The removable hood of a beading machine is held to a kerb along each long side by three M5 x 8 button-head screws. Design the piece that receives them.

Measure from the cabinet's rear end, on top of the kerb that the piece is welded to. The screws sit 100, 362 and 624 mm forward of that end and 9 mm above the kerb. They come in horizontally through the hood's 2 mm sheet, which lies flat against the piece's outer face. The kerb is 745 mm long and 30 mm wide. The hood's rear wall takes up the last 2 mm at the cabinet's end, and the hood is lifted straight up.

The screws only locate the hood and keep it from rattling. They are undone for service, so the threads must stand repeated use. 120 pieces a year, one for each side of 60 machines.

An M5 x 8 screw has 6 mm left after the hood's 2 mm sheet. A flat bar 6 mm thick uses all of it, which gives a thread 1.2 diameters long without weld nuts. S235 bar of 20 x 6 mm is sawn to length, drilled and tapped.

The bar is 705 mm long. It stops 20 mm short of the kerb at both ends, so it clears the hood's rear wall. The three threads lie 9 mm above the kerb, near the middle of the 20 mm height, and 262 mm apart.

The holes go right through. One piece therefore fits either side of the machine, although its holes are not centred along its length. The smooth outer face lets the hood slide up past it.

The model, in build123d:

```python
"""Long hood strip. Origin on top of the kerb, under the middle of the bar; the cabinet's rear end lies at x = 372.5."""

from build123d import *

BASE_L = 1200
TUBE = 30
Z_DECK = 555
KERB_X = 455  # the raised kerb that carries the hood starts here
Z_KERB = Z_DECK + TUBE
STRIP_H, STRIP_T, STRIP_THREAD = 20, 6, 5
HOOD_SCREW_UP = 9
HOOD_SCREWS = [(371, Z_DECK + HOOD_SCREW_UP)] + [(576 + 262 * k, Z_KERB + HOOD_SCREW_UP) for k in range(3)]
RISING = (Align.CENTER, Align.CENTER, Align.MIN)
PX = (1, 0, 0)
PY = (0, 1, 0)
PZ = (0, 0, 1)


def aim(at, way, x=None):
    """The place at a point whose z axis points the given way."""
    return Location(Plane(origin=at, x_dir=x or (PZ if abs(way[0]) > 0.9 else PX), z_dir=way))


def drill(places, way, diameter, depth):
    """Holes in the piece that is being built."""
    with Locations(*[aim(at, way) for at in places]):
        Cylinder(diameter / 2, depth, align=RISING, mode=Mode.SUBTRACT)


def span(bay):
    return bay[1] - bay[0]


LONG_STRIP = (KERB_X + 20, BASE_L - 20)
ends = LONG_STRIP
screws = HOOD_SCREWS[1:]

with BuildPart() as part:
    Box(span(ends), STRIP_T, STRIP_H, align=RISING)
    drill([(x - sum(ends) / 2, -STRIP_T / 2, HOOD_SCREW_UP) for x, _ in screws], PY, STRIP_THREAD, STRIP_T)

result = part.part
```
